A marking stylus needs its lower half: the cylinder for a small free-running piston. Datum: the joint face with the body above; heights are from there.

The body has a 20 mm register 5.5 mm deep, then an M18 × 1 thread. A rubber ring above seals on the nose's top edge, which must be at 13.3 mm. The piston is 11.96 mm across, with its crown at 13 mm at rest and a stroke of 6 mm. It carries an air-filled ring groove, and the land below that is full size up to 5.3 mm. After 1.3 mm of stroke this air must escape sideways. The return spring is 10.7 mm outside and stands on a bronze bush: flange 10.4 × 1 mm, top at −12 mm, body 4.97 × 6.5 mm. The bush guides the pin, so it must be true to the bore.

Stay above −22 mm. It is unscrewed by spanner at each pin change. Lightly oiled air at 0.6 MPa, over 200 strokes a second. 300 a year.

The piston has no seal, so this bore is the seal and the wearing face. It is 12 mm, ground, in case-hardened 16MnCr5, which is hard where it rubs and tough in the thin walls. The bush's seat is ground in the same holding, so pin and piston share one axis to within 0.015 mm, half the bush's play in its hole.

The land starts at 5.3 mm and must open after 1.3 mm, so the full bore ends at 4.0 mm, with a 0.2 mm lead-in for the land's return. Below it the bore widens to 14 mm, and four 3 mm holes let the air out.

From −6 mm an 11.5 mm bore guides the spring down to a floor at −13 mm. The bush drops into a 5 mm hole there, and retaining compound fixes it, cured with the piston and pin in place so that they run free.

Outside, a 22 mm shoulder seats on the body and sets the top edge. The nose tapers from −8 mm to 8 mm across at −20 mm, so the operator can see the point. Two flats 19 mm apart take the spanner and leave 2.5 mm of wall beside the wide bore.

The part in CadQuery (millimetres):

```python
"""Stylus nose. The piston runs in its bore; where the bore widens, the piston's ring groove dumps the air, which leaves by the exhaust holes."""

import cadquery as cq

EDGE = 0.3  # broken edge
REGISTER_D = 20
REGISTER_PLAY = 0.15
NOSE_REGISTER_L = 5
NOSE_THREAD = 18
THREAD_LEAD = 0.6
RELIEF_W = 2
RELIEF_DEPTH = 0.8
CHAMBER_DEPTH = 15
SEAL_T = 2
SEAL_SQUEEZE = 0.3
NOSE_D, NOSE_STRAIGHT, NOSE_L, NOSE_TIP_D = 22, 8, 20, 8
NOSE_FLATS, NOSE_COLLAR = 19, 1  # for a spanner
NOSE_TOP = CHAMBER_DEPTH - SEAL_T + SEAL_SQUEEZE
BORE_D, BORE_FLOOR, BYPASS_D, BYPASS = 12, -13, 14, (-6, 3.8)
LAND_LEAD = 0.2  # lead-in where the piston's land comes back into the bore, on both
SPRING_SEAT_D, SPRING_SEAT_R = 11.5, 0.5
EXHAUST_D, EXHAUST_Z, EXHAUSTS = 3, -3.5, 4
BUSH_D = 5


def turned(profile):
    """A solid of revolution about z through (radius, z) points."""
    return cq.Workplane("XZ").polyline(profile).close().revolve(360, (0, 0, 0), (0, 1, 0))


thread, register, bore, shoulder = NOSE_THREAD / 2, (REGISTER_D - REGISTER_PLAY) / 2, BORE_D / 2, NOSE_REGISTER_L
nose = turned([(0, NOSE_TOP), (thread - THREAD_LEAD, NOSE_TOP), (thread, NOSE_TOP - THREAD_LEAD), (thread, shoulder + RELIEF_W),
               (thread - RELIEF_DEPTH, shoulder + RELIEF_W), (thread - RELIEF_DEPTH, shoulder), (register - EDGE, shoulder), (register, shoulder - EDGE),
               (register, 0), (NOSE_D / 2, 0), (NOSE_D / 2, -NOSE_STRAIGHT), (NOSE_TIP_D / 2, -NOSE_L), (0, -NOSE_L)])
cavity = turned([(0, NOSE_TOP), (bore + EDGE, NOSE_TOP), (bore, NOSE_TOP - EDGE), (bore, BYPASS[1] + LAND_LEAD), (bore + LAND_LEAD, BYPASS[1]), (BYPASS_D / 2, BYPASS[1]),
                 (BYPASS_D / 2, BYPASS[0]), (SPRING_SEAT_D / 2, BYPASS[0]), (SPRING_SEAT_D / 2, BORE_FLOOR), (0, BORE_FLOOR)])
nose = nose.cut(cavity.faces("<Z").edges().fillet(SPRING_SEAT_R))
nose = (
    nose.copyWorkplane(cq.Workplane("XY", origin=(0, 0, BORE_FLOOR)))
    .pushPoints([(0, 0)])
    .cskHole(BUSH_D, BUSH_D + 2 * EDGE, 90)
)

exhaust = cq.Workplane("YZ", origin=(0, 0, EXHAUST_Z)).circle(EXHAUST_D / 2).extrude(NOSE_D)
for i in range(EXHAUSTS):
    nose = nose.cut(exhaust.rotate((0, 0, 0), (0, 0, 1), i * 360 / EXHAUSTS))

flats = (
    cq.Workplane("XY", origin=(0, 0, -NOSE_COLLAR - NOSE_L))
    .pushPoints([(0, side * (NOSE_FLATS + NOSE_D) / 2) for side in (-1, 1)])
    .box(NOSE_D, NOSE_D, NOSE_L, centered=(True, True, False))
)
result = nose.cut(flats)
```
